- A chariot wheel for a light toy, with open spokes for looks. Two per toy, 200,000 a year.
- Datum: axle axis and the wheel's middle plane; outboard is positive.
- Axle: steel, 2.0 mm across, knurled where the wheel sits. Its end is at +1.3 mm. Wheels and axle turn together.
- The chariot's side has a boss ending at -3.0 mm; the wheel runs next to it.
- Tyre: rubber ring, 28.8 mm bore when free, 3.2 mm wide. Inside it has a groove 0.4 mm deep, 1.5 mm wide at the mouth and 0.7 mm at the bottom. It must not creep off.
- Load: 0.14 N in use.
- Children handle it, so the metal end must be covered.

The axle's end must not be felt, so the hub is closed outside. The bore stops at +1.3 mm, where the axle ends, and 1 mm of plastic covers it. The bore is 1.98 mm and grips the knurl over 3.5 mm. On the inside the hub ends at -2.8 mm, which leaves 0.2 mm to the boss.

The rim is 29.4 mm across, so the tyre is stretched by 0.6 mm. A ridge 0.4 mm high runs round its middle and sits in the tyre's groove, which keeps the tyre from walking sideways.

Five wavy spokes, 2 mm thick and at least 1.4 mm wide, join hub and rim. Their wave is decoration; the load is tiny.

ABS is stiff enough to hold the press fit. The mould parts on the rim's ridge, so the ridge needs no slides, and it is fed at the hub so that the spokes fill evenly.

The part in build123d (millimetres):

```python
"""Wheel."""

import math
from build123d import *

LIGHT_GRIP = 0.02
LEAD_IN = 0.3
AXLE_D = 2.0
AXLE_L = 73.0
RIM_D, RIM_T, RIM_W, RIM_RIDGE = 29.4, 1.6, 3.0, 0.4
WHEEL_Y, HUB_D, HUB_IN, HUB_OUT = 35.2, 5.4, 2.8, 2.3
SPOKES, SPOKE_T = 5, 2.0
SPOKE = [(0, 2.2, 0.7), (0.9, 4.5, 0.7), (1.5, 6.3, 0.8), (-0.2, 8, 0.9), (-2, 9.8, 1.2), (-2, 11.6, 1.3), (-1.1, 13, 0.9)]


def spans(points, like=None):
    """The four Bezier poles of each span of a smooth closed curve through points; like gives the outline whose spacing it takes."""
    like, count = like or points, len(points)
    places = [Vector(*p[:2]) for p in points]
    steps = [math.dist(a[:2], b[:2]) ** 0.75 for a, b in zip(like, like[1:] + like[:1])]
    runs = [(b - a) / step for a, b, step in zip(places, places[1:] + places[:1], steps)]
    slopes = runs[:]
    for k in list(range(count)) * 12:
        slopes[k] = ((runs[k - 1] * 3 - slopes[k - 1]) * steps[k] + (runs[k] * 3 - slopes[(k + 1) % count]) * steps[k - 1]) / (2 * (steps[k] + steps[k - 1]))
    return [(a, a + p * step / 3, b - q * step / 3, b) for a, b, p, q, step in zip(places, places[1:] + places[:1], slopes, slopes[1:] + slopes[:1], steps)]


def outline(points):
    return Face(Wire([Edge.make_bezier(*poles) for poles in spans(points)]))


def ribbon(stations):
    """The outline of a round-ended band through stations (x, y, half width)."""
    centres = [Vector(x, y) for x, y, _ in stations]
    ways = [(centres[min(k + 1, len(centres) - 1)] - centres[max(k - 1, 0)]).normalized() for k in range(len(centres))]
    left, right = ([c + Vector(-w.Y, w.X) * s[2] * hand for c, w, s in zip(centres, ways, stations)] for hand in (1, -1))
    return [(p.X, p.Y) for p in (*right, centres[-1] + ways[-1] * stations[-1][2], *left[::-1], centres[0] - ways[0] * stations[0][2])]


def rod(at, d, start, end, mode=Mode.ADD, draft=0.0, lead=0.0):
    """A round feature along z from start to end, d across at its end. lead chamfers a peg's end; a negative one flares a hole's mouth at start."""
    way = math.copysign(1, end - start)
    r, root = d / 2, d / 2 + abs(end - start) * math.tan(math.radians(draft))
    if lead < 0:
        steps = [(root - lead * 0.6, start), (root, start - way * lead), (r, end)]
    elif lead:
        steps = [(root, start), (r, end - way * lead), (r - lead * 0.6, end)]
    else:
        steps = [(root, start), (r, end)]
    profile = Face(Wire.make_polygon([(at[0] + x, at[1], z) for x, z in [(0, start), *steps, (0, end)]]))
    add(Solid.revolve(profile, 360, Axis((at[0], at[1], 0), (0, 0, 1))), mode=mode)


outer, inner = RIM_D / 2, RIM_D / 2 - RIM_T
with BuildPart() as wheel:
    with BuildSketch(Plane.XZ) as rim:
        half = [(inner + 0.1, RIM_W / 2), (outer, RIM_W / 2), (outer, 0.7), (outer + RIM_RIDGE, 0.3)]
        Polygon((inner, 0), *half, *((r, -z) for r, z in reversed(half)), align=None)
    revolve(axis=Axis.Z)
    with BuildSketch():
        with PolarLocations(0, SPOKES):
            add(outline(ribbon(SPOKE)))
    extrude(amount=SPOKE_T / 2, both=True)
    rod((0, 0), HUB_D, 0, HUB_OUT, draft=1, lead=0.5)
    rod((0, 0), HUB_D - 0.6, 0, -HUB_IN, draft=4)
    rod((0, 0), AXLE_D - LIGHT_GRIP, -HUB_IN, AXLE_L / 2 - WHEEL_Y, Mode.SUBTRACT, lead=-LEAD_IN)

result = wheel.part
```
